Foot and column of a small robot arm; 1,200 a year. Datum: table face z = 0, shoulder axis x = y = 0, rear +y; mm.

- Table: M8 bolts at x ±50, y −43 and 57; 6 mm pins at (±52, 30).
- Motor plate: 102 across, underside at z 135.5, eight M4 on a 94 circle; 86 boss below it, sealed by an O-ring. The motor hangs to z 37.5, 80 across corners.
- Two stop blades: 16 mm shanks, 28 deep from z 125.5, 67 from the axis, 40° either side of the rear. Each takes 1.5 kN, and about 5 kN in a runaway, 30 above its seat; replaceable.
- Rear panel: face at y 125, opening 58 × 97 from z 13, six M3 at x ±34.2, z 12, 63, 114.
- Conduit fitting: M22 at (0, 98), seat z 123.5.
- Bottom cover: 93 square, four M3 at ±38, opening 86.
- Torque 98 N m, tilt 50 N m plus the arm's weight.
- IP54. Width up to 130, height up to 150.

The column must be hollow and wider inside than its 86 mm mouth, so it is sand cast in A356 round one core. It parts across the shoulder axis, with 1° draft both ways.

The barrel's wall is 5 mm. A thicker band at the top carries the motor plate's seat. A housing runs back from the barrel to the panel, so all plugs leave to the rear and the width stays at 117 mm.

Solid ears beside the housing hold the blades. At 5 kN, 30 mm up, the shank bears 5,000 / (16 × 28) × (4 + 6 × 30 / 28) = 116 MPa on the casting. A356 yields near 85 MPa as cast and at 165 or more in T6, so the casting must be hardened to T6. A 6.5 mm hole under each seat lets a bent blade be driven out.

The ears cover the rear foot bolts, so those seats are cut from the side with a 50 mm cutter. Panel and bottom cover seat on metal. Rebates 0.7 mm deep inside their screws take the gaskets and fix their squeeze. One pin hole is a slot, so the pins' spacing can't jam.

The part in build123d (millimetres):

```python
"""Base."""

import math
from functools import cache
from build123d import *

PITCH = {3: 0.5, 4: 0.7, 5: 0.8, 6: 1.0}
CLEAR = {3: 3.4, 4: 4.5, 5: 5.5, 6: 6.6, 8: 9}
THREAD = {3: 8, 4: 10, 5: 10, 6: 10}  # depth of blind threads
DRILL_POINT, REAM_STOCK = 140, 0.2
LEAD_IN = 0.5
DRAFT = 1
GASKET_GAP = 0.7


def circle_of(count, d, start=0.0, x=0.0, y=0.0):
    """Places at even steps on a bolt circle."""
    turns = [math.radians(start + k * 360 / count) for k in range(count)]
    return [(x + d / 2 * math.cos(t), y + d / 2 * math.sin(t)) for t in turns]


def both_sides(*places):
    return [(x, side * y) for x, y in places for side in (1, -1)]


REDUCER_25 = dict(spline=85, ring=110, proud=12, bearing=19, flange=3, cup=63, hat=88, inner=77, outer=102, first=0, screw=4, roller=4, pilot=68, spigot=2.5, o_spline=69.5, o_hat=90)
FOOT_W, FOOT_T, FOOT_FRONT, FOOT_CORNER = 115, 20, -50.5, 4
FOOT_REAR = FOOT_FRONT + FOOT_W
FOOT_PITCH, FOOT_SEAT, FOOT_SPOT = 100, 18.5, 16
FOOT_HOLES = [(x * FOOT_PITCH / 2, FOOT_FRONT + FOOT_W / 2 + y * FOOT_PITCH / 2) for y in (-1, 1) for x in (-1, 1)]
REAR_SPOT, REAR_SPOT_OFF = 50, 17.5  # the rear bolts' faces are cut from the side, under the ears
REAR_SPOTS = [(x + math.copysign(REAR_SPOT_OFF, x), y) for x, y in FOOT_HOLES[2:]]
DOWEL_D, DOWEL_DEPTH, DOWEL_AT, DOWEL_SLOT = 6, 8, (52, 30), 2
BARREL_R, BAND_R, BAND_Z, BASE_TOP = 56.5, 57.5, 131, 149
BASE_WALL, BASE_FLOOR, BASE_CEILING, BASE_MOUTH = 5, 10, 118, 86
HOUSING_W, HOUSING_H, HOUSING_Y = 85, 127, 125
HOUSING_ROOM, HOUSING_END, WINDOW_W, WINDOW_Z = 71, 10, 58, (13, 110)
REBATE_W = 3  # round the window and the mouth, for their gaskets
BASE_GLAND, GLAND_SEAT, GLAND_SPOT = (0, 98), 123.5, 33
BLADE_R = 67
BLADE_ANGLE = 40
BLADE_D = 16
BLADE_SEAT = 125.5
BLADE_SUNK = 28
BLADE_SPOT = 18
DRIFT_D = 6.5
DRIFT_OFF = 4.5
BLADES = [(side * BLADE_R * math.sin(math.radians(BLADE_ANGLE)), BLADE_R * math.cos(math.radians(BLADE_ANGLE))) for side in (1, -1)]
DRIFT_HOLES = [(x + math.copysign(DRIFT_OFF, x), y) for x, y in BLADES]  # a bent blade is driven out through them
EAR_X, EAR_Y, EAR_Z, EAR_R = (30, 55), 64, 92, 12
BOTTOM_W = 93
BOTTOM_R = 14
BOTTOM_SUNK = 5
BOTTOM_PLAY = 0.5
BOTTOM_HOLES = both_sides((38, 38), (-38, 38))
PLATE_D = 102
PLATE_T = 8
PLATE_HOLES = circle_of(8, 94, 22.5)
PANEL_THREAD = 7
PANEL_HOLES = [(side * 34.2, z) for z in (12, 63, 114) for side in (1, -1)]
GLAND_HOLE = 22.4
ARM_Z = 160
J1_RING_OUT = 4.5
J1_FACE = ARM_Z - J1_RING_OUT - REDUCER_25["proud"]  # top of the motor plate, on which the reducer stands
PLATE_RECESS, PLATE_Z, MOUTH_Z = PLATE_D + 0.6, J1_FACE - PLATE_T, BASE_CEILING - 4
BREAK = 0.3
UP = (Align.CENTER, Align.CENTER, Align.MIN)
CUT = Mode.SUBTRACT


def level(z):
    return Plane.XY.offset(z)


def across(y):
    """The plane at that y, with x and z as its axes; it faces -y."""
    return Plane.XZ.offset(-y)


def outline(points, plane=Plane.XY):
    """A closed outline; a third number rounds that corner."""
    with BuildSketch(plane) as sketch:
        Polygon(*[p[:2] for p in points], align=None)
        for x, y, radius in (p for p in points if len(p) > 2):
            fillet(sketch.vertices().sort_by_distance((x, y, 0))[0], radius)
    return sketch.sketch


def chamfered(points):
    """The points of a turned contour; a third number chamfers that corner."""
    out = []
    for k, p in enumerate(points):
        if len(p) == 2:
            out.append(p)
            continue
        for q in (points[k - 1], points[(k + 1) % len(points)]):
            share = p[2] / math.dist(p[:2], q[:2])
            out.append((p[0] + (q[0] - p[0]) * share, p[1] + (q[1] - p[1]) * share))
    return out


def section(points):
    """Half the section of a round piece, as (r, z)."""
    return outline(chamfered(points), Plane.XZ)


def oblong(x0, x1, y0, y1, radius=0, plane=Plane.XY):
    return outline([(x, y, radius) if radius else (x, y) for x, y in ((x0, y0), (x1, y0), (x1, y1), (x0, y1))], plane)


def discs(places, d, plane=Plane.XY):
    with BuildSketch(plane) as sketch:
        with Locations(*places):
            Circle(d / 2)
    return sketch.sketch


def slots(places, d, travel, plane=Plane.XY, turn=0):
    with BuildSketch(plane) as sketch:
        with Locations(*places):
            SlotCenterToCenter(travel, d, rotation=turn)
    return sketch.sketch


def point_of(d):
    return d / 2 / math.tan(math.radians(DRILL_POINT / 2))


def core_depth(d, depth):
    """How deep the tap drill goes under a blind thread."""
    return depth + 2 * PITCH[d]


@cache
def tapped(d, depth=None, drilled=None):
    """A blind thread with its tap drill, from z = 0 downward."""
    depth, core = depth or THREAD[d], d - PITCH[d]
    drilled = drilled or core_depth(d, depth)
    with BuildPart() as hole:
        revolve(section([(0, 0), (d / 2, 0), (d / 2, -depth), (core / 2, -depth), (core / 2, -drilled), (0, -drilled - point_of(core))]))
    return hole.part


@cache
def reamed(d, depth):
    """A blind dowel hole with its pilot drill, from z = 0 downward."""
    core, drilled = d - REAM_STOCK, depth + 1
    with BuildPart() as hole:
        revolve(section([(0, 0), (d / 2, 0), (d / 2, -depth), (core / 2, -depth), (core / 2, -drilled), (0, -drilled - point_of(core))]))
    return hole.part


@cache
def seat(d, depth, lead=LEAD_IN):
    """A flat-bottomed bore with its lead-in, from z = 0 downward."""
    with BuildPart() as hole:
        revolve(section([(0, 0), (d / 2 + lead, 0), (d / 2, -lead), (d / 2, -depth), (0, -depth)]))
    return hole.part


def sink(cutter, places, z, under=False):
    """Cuts a hole at each place, from the face at z; under: into a face that looks down."""
    with Locations(*[Location((x, y, z), (180 * under, 0, 0)) for x, y in places]):
        add(cutter, mode=CUT)


def pierce(places, d, z0, z1):
    extrude(discs(places, d, level(z0)), z1 - z0, mode=CUT)


def lean(length):
    return abs(length) * math.tan(math.radians(DRAFT))


def base_ears():
    """Both ears as one drafted block across the housing."""
    wide, narrow, slope = EAR_X[1] + lean(EAR_Y), EAR_X[1], lean(EAR_Y)
    with BuildPart() as ears:
        extrude(outline([(0, EAR_Z - slope), (EAR_Y, EAR_Z, 3), (EAR_Y, HOUSING_H - slope), (0, HOUSING_H)], Plane.YZ), wide, both=True)
        extrude(outline([(-wide, 0), (wide, 0), (narrow, EAR_Y, EAR_R), (-narrow, EAR_Y, EAR_R)]), HOUSING_H, mode=Mode.INTERSECT)
    return ears.part


@cache
def base_body():
    """The base's outside, as cast; it parts at y = 0."""
    half, front, rear = FOOT_W / 2, FOOT_FRONT, FOOT_REAR
    ridge = half + lean(front)
    side = [(half - FOOT_CORNER, front), (half, front + FOOT_CORNER), (ridge, 0), (ridge - lean(rear), rear - FOOT_CORNER), (half - FOOT_CORNER, rear)]
    plan = side + [(-x, y) for x, y in reversed(side)]
    with BuildPart() as body:
        revolve(outline([(0, 0), (BARREL_R + 4, 0), (BARREL_R + 4, FOOT_T - 0.5), (BARREL_R, FOOT_T + 2, 4), (BARREL_R, BAND_Z + 1), (0, BAND_Z + 1)], Plane.XZ))
        extrude(outline([(front, 0), (rear, 0), (rear, FOOT_T + lean(front) - lean(rear)), (0, FOOT_T + lean(front)), (front, FOOT_T)], Plane.YZ), FOOT_W, both=True)
        extrude(outline(plan), BASE_TOP, mode=Mode.INTERSECT)
        # band under the reducer
        revolve(outline([(0, BAND_Z - 5), (-front - 1.5, BAND_Z - 5), (BAND_R, BAND_Z, 3), (BAND_R, BASE_TOP, 6), (0, BASE_TOP)], Plane.XZ))
        # cable housing and the ears of the J1 stop blades
        ends = [(y, HOUSING_W / 2 - lean(y), HOUSING_H - lean(y)) for y in (0, HOUSING_Y)]
        loft([outline([(-w, 0), (w, 0), (w, h, 5), (-w, h, 5)], across(y)) for y, w, h in ends])
        add(base_ears())
    return body.part


@cache
def base_room():
    """What the core leaves hollow."""
    r = BARREL_R - BASE_WALL
    with BuildPart() as room:
        extrude(oblong(-HOUSING_ROOM / 2, HOUSING_ROOM / 2, BASE_FLOOR, BASE_CEILING + 1, 4, across(25)), -(HOUSING_Y - HOUSING_END - 25))
        fillet(room.edges().group_by(Axis.Y)[-1], 3)
        for side in (1, -1):  # the ears reach inward, round the blades' seats
            extrude(oblong(*sorted((side * EAR_X[0], side * EAR_X[1])), 0, EAR_Y, 4, level(EAR_Z)), HOUSING_H - EAR_Z, mode=CUT)
        revolve(outline([(0, BASE_FLOOR), (r, BASE_FLOOR, 3), (r, BASE_CEILING - 6, 3), (BASE_MOUTH / 2 - 3, BASE_CEILING), (0, BASE_CEILING)], Plane.XZ))
        split(bisect_by=across(FOOT_FRONT + BASE_WALL), keep=Keep.BOTTOM)
        extrude(window_plan(0, across(HOUSING_Y)), HOUSING_END)
        Cylinder(BASE_MOUTH / 2, BASE_FLOOR, align=UP)
    return room.part


def bottom_plan(more=0.0):
    half = BOTTOM_W / 2 + more
    return oblong(-half, half, -half, half, BOTTOM_R + more)


def window_plan(more=0.0, plane=Plane.XY):
    return oblong(-WINDOW_W / 2 - more, WINDOW_W / 2 + more, WINDOW_Z[0] - more, WINDOW_Z[1] + more, 4 + more, plane)


def dowel_slot():
    return slots([(-DOWEL_AT[0], DOWEL_AT[1])], DOWEL_D, DOWEL_SLOT)


with BuildPart() as base:
    add(base_body())
    add(base_room(), mode=CUT)
    # seat of the J1 motor plate
    pierce([(0, 0)], PLATE_RECESS, PLATE_Z, BASE_TOP)
    sink(seat(BASE_MOUTH, PLATE_Z - MOUTH_Z), [(0, 0)], PLATE_Z)
    sink(tapped(4), PLATE_HOLES, PLATE_Z)
    # seats of the stop blades and of the conduit's fitting
    pierce(BLADES, BLADE_SPOT, BLADE_SEAT, HOUSING_H)
    sink(seat(BLADE_D, BLADE_SUNK, BREAK), BLADES, BLADE_SEAT)
    pierce(DRIFT_HOLES, DRIFT_D, EAR_Z - 2, BLADE_SEAT)
    pierce([BASE_GLAND], GLAND_SPOT, GLAND_SEAT, HOUSING_H)
    pierce([BASE_GLAND], GLAND_HOLE, BASE_CEILING, HOUSING_H)
    # foot
    pierce(FOOT_HOLES, CLEAR[8], 0, FOOT_T + 2)
    pierce(FOOT_HOLES[:2], FOOT_SPOT, FOOT_SEAT, FOOT_T + 3)
    pierce(REAR_SPOTS, REAR_SPOT, FOOT_SEAT, FOOT_T + 3)
    sink(reamed(DOWEL_D, DOWEL_DEPTH), [DOWEL_AT], 0, under=True)
    extrude(dowel_slot(), DOWEL_DEPTH, mode=CUT)
    extrude(bottom_plan(BOTTOM_PLAY), BOTTOM_SUNK, mode=CUT)
    sink(tapped(3), BOTTOM_HOLES, BOTTOM_SUNK, under=True)
    # bottom cover and rear panel seat on metal; their gaskets lie in rebates, inside the screws
    pierce([(0, 0)], BASE_MOUTH + 2 * REBATE_W, BOTTOM_SUNK, BOTTOM_SUNK + GASKET_GAP)
    extrude(window_plan(REBATE_W, across(HOUSING_Y)), GASKET_GAP, mode=CUT)
    with Locations(*[Location((x, HOUSING_Y, z), (-90, 0, 0)) for x, z in PANEL_HOLES]):
        add(tapped(3, PANEL_THREAD), mode=CUT)

result = base.part
```
